Two plastic housing halves of an outdoor actuator meet at a flat seam, and this part keeps hosed water out of it (IP66); we need 50,000 a year. Measured from the rod axis, its groove has an outer edge 41.4 mm wide that runs from 62 mm below to 20.8 mm above, with corner radii of 6 mm below and 2 mm above and a top arched at 259 mm; the groove is 1.1 mm wide, and 1.2 mm high once the other half's tongue has closed it. Screws of 2.9 mm cross the seam 17.5 mm to either side at 17.2 mm up, and 12.5 mm to either side at 58.5 mm down; there the groove widens over their bosses, 3 mm round each screw and out to the wall, and water can creep in along the threads.

The seal has to follow a narrow groove and also close four screw holes, so I make it one ring with an eye round each screw. The bead is 0.83 mm wide and 1.5 mm high. Closing the groove to 1.2 mm squeezes it by 20 percent.

Rubber needs room to spread. With its edges rounded at 0.4 mm, the bead's section is about 1.11 mm², in a closed groove of 1.1 x 1.2 = 1.32 mm². It fills 84 percent and can't hold the housings apart.

At the screws, the ring widens to fill the groove over each boss, with a 4 mm hole that clears the screw. Water that follows a thread meets rubber on all sides.

A bead this narrow can't be cut cleanly from sheet, so the ring is compression moulded in nitrile.

CAD program (build123d, mm):

```python
"""Housing gasket."""

import math
from build123d import *

AXIS_HEIGHT = 63
FINE_DRAFT = 0.6
HALF_WIDTH, KEEL_R = 21.7, 7
CROWN, ARCH_R, EAVE_R = 21.8, 65, 1.8
COLLAR_CROWN, COLLAR_ARCH_R, COLLAR_R = 22.2, 260, 3
LIP = 1
GROOVE_W = 1.1
JOINT_PLAY = 0.1
BEAD_W = 0.83
BEAD_T = 1.5
BEAD_R = 0.4
BEAD_EYE = 4
TOP_SCREW, KEEL_SCREW = (17.5, 17.2), (12.5, -58.5)
HOUSING_SCREWS = [(side * x, y) for x, y in (TOP_SCREW, KEEL_SCREW) for side in (1, -1)]
BOSS_R = 2.9
EDGE = 0.4
ON_BASE = (Align.CENTER, Align.CENTER, Align.MIN)


def tan(angle):
    return math.tan(math.radians(angle))


def pins(places, d, z0, z1, draft=FINE_DRAFT):
    """Round bosses or core pins, d across at z0, that narrow by the draft on their way to z1."""
    with BuildPart() as body:
        radii = d / 2, d / 2 - abs(z1 - z0) * tan(draft)
        with Locations(*[(x, y, min(z0, z1)) for x, y in places]):
            if draft:
                Cone(*(radii if z1 > z0 else radii[::-1]), abs(z1 - z0), align=ON_BASE)
            else:
                Cylinder(d / 2, abs(z1 - z0), align=ON_BASE)
    return body.part


def oblong(x0, x1, y0, y1, radius=0.0):
    """Returns a function that draws a rectangle between these edges, moved in by an inset on each side."""
    def outline(inset):
        with BuildSketch() as flat:
            with Locations(((x0 + x1) / 2, (y0 + y1) / 2)):
                Rectangle(abs(x1 - x0) - 2 * inset, abs(y1 - y0) - 2 * inset)
            if radius:
                fillet(flat.vertices(), radius - inset)
        return flat.sketch
    return outline


def body_outline(inset, crown=CROWN, arch=ARCH_R, eave=EAVE_R, keel=AXIS_HEIGHT):
    """The housing's section: flat sides, an arched top and a rounded keel."""
    with BuildSketch() as flat:
        with Locations((0, crown - arch)):
            Circle(arch - inset)
        Rectangle(2 * (HALF_WIDTH - inset), 2 * (keel - inset), mode=Mode.INTERSECT)
        fillet(flat.vertices().group_by(Axis.Y)[0], KEEL_R - inset)
        fillet(flat.vertices().group_by(Axis.Y)[-1], max(eave - inset, 0.4))
    return flat.sketch


def joint_outline(inset, crown=COLLAR_CROWN):
    """The section at the seam, where the collar squares the top for the screws."""
    return body_outline(inset, crown, COLLAR_ARCH_R, COLLAR_R)


def column_outlines():
    """The four screw bosses, run into the nearest walls."""
    (x, y), (keel_x, keel_y) = TOP_SCREW, KEEL_SCREW
    return [outline for side in (1, -1) for outline in (oblong(side * (x - BOSS_R), side * (x + 10), y - BOSS_R, y + 10, BOSS_R),
                                                        oblong(side * keel_x - BOSS_R, side * keel_x + BOSS_R, keel_y - 10, keel_y + BOSS_R, BOSS_R - 0.1))]


def joint_band(inset):
    """The gasket's groove, which widens round each screw"""
    with BuildSketch() as opening:
        add(joint_outline(LIP + GROOVE_W - inset, CROWN))
        add([outline(inset - JOINT_PLAY) for outline in column_outlines()], mode=Mode.SUBTRACT)
        rim = opening.wire().order_edges()
        corners = [a @ 1 for a, b in zip(rim, rim[1:] + rim[:1]) if (a % 1).get_angle(b % 0) > 10]
        fillet([opening.vertices().sort_by_distance(corner)[0] for corner in corners], EDGE + inset)
    with BuildSketch() as band:
        add(joint_outline(LIP + inset, CROWN))
        add(opening.sketch, mode=Mode.SUBTRACT)
    return band.sketch


with BuildPart() as gasket:
    extrude(joint_band((GROOVE_W - BEAD_W) / 2), BEAD_T)
    fillet([edge for face in gasket.faces().filter_by(Plane.XY) for edge in face.edges()], BEAD_R)
    add(pins(HOUSING_SCREWS, BEAD_EYE, 0, BEAD_T, 0), mode=Mode.SUBTRACT)

result = gasket.part
```
